- One of two shells that clamp a cross brace to a drone's landing leg. The other shell carries the screw heads; this one must hold the ear nuts while the screws are driven.
- Datum: where the two tubes' axes cross. Both lie in the joint's middle plane, and the other shell stops 0.8 mm short of it.
- Leg: 19.05 mm tube, running through, with a 3.2 mm cross hole at the datum, square to the plane.
- Brace: 19.05 mm tube at 70.5° to the leg; its end is 16 mm from the datum.
- Screws, all M3: one through the leg's hole, with its nut outside; two at 35 mm along the brace, 15.5 mm to either side of it.
- A hard landing pulls the brace with about 220 N.
- Mud, spray, knocks. 12,000 a year, the same part at all four legs.

Split along the plane of both tubes, the shell has no undercut and moulds without slides. Glass-filled nylon suits it: stiff, tough and free of rust.

It also stops 0.8 mm short of the middle plane, so a 1.6 mm gap remains and the screws grip the tubes before the shells meet.

The leg's channel is 43 mm long with walls of about 3.3 mm. The brace lies in 25.5 mm of channel and ends against a shoulder 16 mm from the crossing. The bolt through the leg fixes height and angle; the two ear screws clamp the brace against the 220 N.

Each ear has a hexagonal pocket, 5.7 mm across flats and 2.5 deep, which keeps its nut from turning. A small boss gives the middle nut a flat seat.

The model, in build123d:

```python
"""Brace tee nut half."""

import math
from functools import cache
from build123d import *

DRAFT = 1.0
GEAR_D = 19.05
GEAR_BORE, TEE_D = GEAR_D + 0.02, 25.6
LEG_LEAN = 19.5
TEE_SEAT, TEE_BRANCH, TEE_EAR, EAR_OUT, EAR_HALF, SLIT = 16, 42, 35, 15.5, 6, 1.6
NUT_POCKET = 2.5
X, Y, Z = Vector(1, 0, 0), Vector(0, 1, 0), Vector(0, 0, 1)
ADD = Mode.ADD
CUT = Mode.SUBTRACT
SIDES = (1, -1)


def sin(degrees):
    return math.sin(math.radians(degrees))


def cos(degrees):
    return math.cos(math.radians(degrees))


def tan(degrees):
    return math.tan(math.radians(degrees))


def turned(profile, plane=Plane.XY, mode=ADD):
    """Revolves (radius, height) points about the plane's normal."""
    with BuildSketch(Plane(plane.origin, plane.x_dir, -plane.y_dir)) as section:
        Polygon(*profile, align=None)
    revolve(section.sketch, Axis(plane.origin, plane.z_dir), mode=mode)


def rod(at, along, d, length, draft=0, mode=ADD):
    turned([(0, 0), (d / 2, 0), (d / 2 - length * tan(draft), length), (0, length)], Plane(at, z_dir=along), mode)


def hole(at, along, d, depth, draft=0):
    rod(at, along, d, depth, draft, CUT)


def corner_ways(corners):
    """Each corner's point, the ways in and out, and the angle between them."""
    points = [Vector(c[0], c[1]) for c in corners]
    ways = [(q - p).normalized() for p, q in zip(points, points[1:] + points[:1])]
    return [(p, a, b, math.atan2(a.cross(b).Z, a.dot(b))) for p, a, b in zip(points, ways[-1:] + ways, ways)]


def shrunk(corners, inset):
    """An outline's (x, y, radius) corners, moved inward."""
    found, moved = corner_ways(corners), []
    hand = math.copysign(1, sum(turn for *_, turn in found))
    for corner, (p, a, b, turn) in zip(corners, found):
        p = p + Z.cross(a + b).normalized() * (hand * inset / math.cos(turn / 2))
        moved.append((p.X, p.Y, corner[2] - inset * hand * math.copysign(1, turn) if len(corner) > 2 and corner[2] else 0))
    return moved


def contour(corners, inset=0):
    """A closed wire through (x, y) or (x, y, radius) corners, moved inward by inset."""
    corners, bends = shrunk(corners, inset), []
    for (_, _, r), (p, a, b, turn) in zip(corners, corner_ways(corners)):
        run = r * abs(math.tan(turn / 2))
        bends.append((p - a * run, p + (b - a).normalized() * (r / math.cos(turn / 2) - r), p + b * run) if r else (p,))
    edges = []
    for bend, following in zip(bends, bends[1:] + bends[:1]):
        edges += [Edge.make_three_point_arc(*bend)] if len(bend) > 1 else []
        edges += [Edge.make_line(bend[-1], following[0])] if (bend[-1] - following[0]).length > 1e-6 else []
    return Wire(edges)


def pad(corners, plane, height, draft=0, mode=ADD, both=False, inset=0):
    """Extrudes an outline from the plane; with draft it narrows on the way."""
    heights = (-height, 0, height) if both else (0, height)
    if draft:
        add(Solid.make_loft([plane.offset(h) * contour(corners, inset + abs(h) * tan(draft)) for h in heights], ruled=True), mode=mode)
    else:
        extrude(plane.offset(heights[0]) * Face(contour(corners, inset)), height - heights[0], dir=plane.z_dir, mode=mode)


def hexagon(flats):
    return [(flats / 2 / cos(30) * cos(a), flats / 2 / cos(30) * sin(a)) for a in range(0, 360, 60)]


def branch_plane(lean):
    return Plane((0, 0, 0), (cos(lean), 0, -sin(lean)), (sin(lean), 0, cos(lean)))


def ear_face(plane, out, along, side=1):
    return Plane(plane.from_local_coords((out, 0, along)), plane.x_dir * out, Y * side)


def clamp_ear(face, nut):
    """A lug across a clamp's slit; a pocket traps its M3 nut."""
    pad([(-8, -5), (5, -5, 5), (5, 5, 5), (-8, 5)], face, EAR_HALF, 2, both=True)
    hole(face.origin - face.z_dir * EAR_HALF, face.z_dir, 3.4, 2 * EAR_HALF)
    if nut:
        pad(hexagon(5.7), face.offset(EAR_HALF), -NUT_POCKET, mode=CUT)


def tee_half(run, lean, side, nuts):
    """One shell of a tee: two screws at the branch and one through the run draw the pair shut."""
    branch, end = branch_plane(lean), TEE_D / 2 * tan(DRAFT)
    with BuildPart() as part:
        for plane, start, stop, d in ((Plane.YZ, -run, run, TEE_D), (branch, 0, TEE_BRANCH, TEE_D - 1)):
            turned([(0, start), (d / 2, start + 3 * end), (d / 2, stop - 3 * end), (0, stop)], plane)
        rod((0, 0, 0), Y * side, 9.4, TEE_D / 2 + 0.2, 2)
        for out, nut in zip(SIDES, nuts):
            clamp_ear(ear_face(branch, out * EAR_OUT, TEE_EAR, side), nut)
        hole((-run, 0, 0), X, GEAR_BORE, 2 * run)
        turned([(0, 0), (8, 0), (8, TEE_SEAT), (GEAR_BORE / 2, TEE_SEAT), (GEAR_BORE / 2, TEE_BRANCH), (0, TEE_BRANCH)], branch, CUT)
        hole((0, 0, 0), Y * side, 3.4, TEE_D)
        split(bisect_by=Plane(Y * side * SLIT / 2, z_dir=Y * side))
    return part.part


@cache
def make_brace_tee_nut_half():
    return tee_half(22, LEG_LEAN, 1, (True, True))


result = make_brace_tee_nut_half()
```
